- Closes the rear end of a field robot's sheet-steel tub, and carries its electrical fittings.
- Datum: centre line, level with the tub's underside; x to the right as seen from inside the tub.
- The tub is 595 wide outside, of 1.21 mm stainless 304 with 1.5 mm inside bend radii. Its end flanges frame the opening from outside: 25 wide at each wall, and 35 high along the floor between x = ±272.
- The deck's foam seal, 13 wide and squeezed from 6 to 4 mm, needs a flat seat at height 178.8. Its outer edge is flush with the flanges' outer faces. Along the walls it lies on rims 13 wide over their bends.
- Fittings at height 74: isolator M22 at x = −40, charging socket M20 at x = 40, vent M12 at x = 220.
- A support post, its axis 49 mm inside the flanges' inner faces at x = 133, pushes up with 500 N. A pad on the floor leads part of that to the plate's lower edge.
- Mud splash, rain and sun; IP54.
- 20 a year.

The plate has to close the tub, seat a seal and stiffen the floor's end. I cut it from the tub's own 1.21 mm stainless 304, so that it welds to the flanges without a change of metal or thickness. At 20 a year, laser and press brake need no tooling.

- It lies behind the flanges. Its body is 589.6 mm wide and starts 2.7 mm up, which clears the inside radii of the tub's bends.
- Two feet, 22 mm wide, reach down beside the floor flange and close the corners, but for an opening of about 3 x 4 mm at each wall. Weld must fill these, and also the 1.5 mm gaps between the rim's ends and the walls, flush with the foam's seat.
- The top folds inward to a 13 mm rim, the foam's seat. The bend leaves 10.3 mm of it flat, as on the walls' rims, and 9.1 mm of the foam's width bears on that; the rest hangs over the bend and beyond. The fold also stiffens the free edge.
- The upright sheet is about 175 mm deep in the direction of the post's 500 N, so it is far stiffer there than the floor.
- The three holes are 0.3 mm over their threads: 22.3, 20.3 and 12.3 mm.

The model, in build123d:

```python
"""Rear plate. It lies on its outer face: y is the height above the tub's underside, and z runs into the tub."""

from build123d import *

THIN = 1.21
MEDIUM = 1.52
HEAVY = 2.66
BEND_R = {THIN: 1.5, MEDIUM: 2, HEAVY: 3}  # inside radius for each thickness
SIDES = (-1, 1)
DECK_Z = 524
TUB_W = 595
TUB_Z = 340
SEAL_GAP = 4
UNDER_DECK = DECK_Z - THIN
TUB_H = UNDER_DECK - SEAL_GAP - TUB_Z
CORNER_LAP = 25
RELIEF = 1.5
RIM_W = 13
WALL_X = TUB_W / 2
PANEL_Z, ISOLATOR, CHARGE_SOCKET, VENT = 414, (-40, 22), (40, 20), (220, 12)  # in the rear plate: x, thread


def folded(points, t, plane):
    """Section of a folded sheet: the points run along one face, and the sheet lies on their left."""
    points = [Vector(*p) for p in points]
    ways = [(b - a).normalized() for a, b in zip(points, points[1:])]
    left = [Vector(-w.Y, w.X) for w in (ways[0], *ways, ways[-1])]
    back = [p + (a + b) * (t / (1 + a.dot(b))) for p, a, b in zip(points, left, left[1:])]
    with BuildSketch(plane) as section:
        Polygon(*[(p.X, p.Y) for p in points + back[::-1]], align=None)
        for front, rear, a, b in zip(points[1:], back[1:], ways, ways[1:]):
            outer, inner = (front, rear) if a.cross(b).Z > 0 else (rear, front)
            fillet(section.vertices().sort_by_distance(outer)[0], BEND_R[t] + t)
            fillet(section.vertices().sort_by_distance(inner)[0], BEND_R[t])
    return section.sketch


holes = [(x, PANEL_Z, d + 0.3) for x, d in (ISOLATOR, CHARGE_SOCKET, VENT)]

bend = BEND_R[THIN] + THIN
neck = TUB_H - bend - RELIEF
with BuildPart() as plate:
    with BuildSketch():
        with Locations((0, bend)):
            Rectangle(TUB_W - 2 * bend, neck - bend, align=(Align.CENTER, Align.MIN))
        with Locations(*[(s * (WALL_X - (CORNER_LAP + bend) / 2), bend / 2) for s in SIDES]):  # feet
            Rectangle(CORNER_LAP - bend, bend)
        for x, z, d in holes:
            with Locations((x, z - TUB_Z)):
                Circle(d / 2, mode=Mode.SUBTRACT)
    extrude(amount=THIN)
    extrude(folded([(neck, 0), (TUB_H, 0), (TUB_H, RIM_W)], THIN, Plane.YZ), amount=WALL_X - bend, both=True)

result = plate.part
```
